Behind the foot of a griddle's front cover we need something to screw the cover to, and to stand it on while its screws are out. Let y = 0 be the back of the cover's foot, with y rearward, x from the middle and z up from the bench. The floor sheet's top is at z 1.5, and the opening between the posts is 760 wide. Two M5 screws come through the foot at x ±300, z 15. The cover's ledge has its underside at z 30 and reaches forward to y -43; the foot below it is cut away beyond x ±353. Air slots fill the ledge between x ±326 and must stay open. The cover weighs about 7 kg with its controls, and may drop no more than 1 mm when released. Grease and wash water get in here. We make 300 a year.

One folded strip can do both jobs. I use 1.5 mm 304, laser-cut, with a 20 mm foot that is spot-welded to the floor and an upright face for the cover. The face has 6.4 mm holes for clinch nuts at the two screws, so nobody has to hold a nut behind it.

At each end a runner 25 mm wide turns forward from the upright, through the cut-away in the cover's foot. The runners lie outside the air slots. Their tops are at z 29.5, so the released cover settles by 0.5 mm, and while it is screwed on they don't fight the screws.

They reach 36 mm forward. If half the cover's weight, 35 N, hangs on one tip, the bend sees 35 x 36 = 1,260 N·mm on 9.4 mm³, or 134 MPa. That is below the yield of 304, about 210 MPa.

The model, in CadQuery:

```python
"""Sill."""

import cadquery as cq

W = 850
T = 1.5
PLAY, GAP = 0.5, 1  # between fixed pieces; round those that are taken out
POST_W = 45
POST_X = W / 2 - POST_W
BAY = 2 * (POST_X - GAP)  # width of what fits between the posts
CLINCH_HOLE = 6.4
LEDGE_LOW = 30
SILL_SCREW_Z = 15
COVER_SCREW_XS = (-300, 300)
RUNNER_W, RUNNER_L = 25, 36  # the cover's ledge stands on them when its screws are out

under = LEDGE_LOW - PLAY - T
sill = (
    cq.Workplane("YZ")
    .moveTo(0, under - T)
    .lineTo(0, 3 * T)
    .tangentArcPoint((2 * T, T), relative=False)
    .lineTo(20, T)
    .lineTo(20, 2 * T)
    .lineTo(2 * T, 2 * T)
    .tangentArcPoint((T, 3 * T), relative=False)
    .lineTo(T, under - T)
    .close()
    .extrude(BAY / 2, both=True)
)
for i in (-1, 1):
    runner = (
        cq.Workplane("YZ")
        .workplane(offset=i * (BAY - RUNNER_W) / 2)
        .moveTo(-RUNNER_L, under)
        .lineTo(-T, under)
        .tangentArcPoint((0, under - T), relative=False)
        .lineTo(0, under - 3 * T)
        .lineTo(T, under - 3 * T)
        .lineTo(T, under - T)
        .tangentArcPoint((-T, under + T), relative=False)
        .lineTo(-RUNNER_L, under + T)
        .close()
        .extrude(RUNNER_W / 2, both=True)
    )
    sill = sill.union(runner)

holes = (
    cq.Workplane("XZ")
    .pushPoints([(x, SILL_SCREW_Z) for x in COVER_SCREW_XS])
    .circle(CLINCH_HOLE / 2)
    .extrude(3, both=True)
)

result = sill.cut(holes)
```
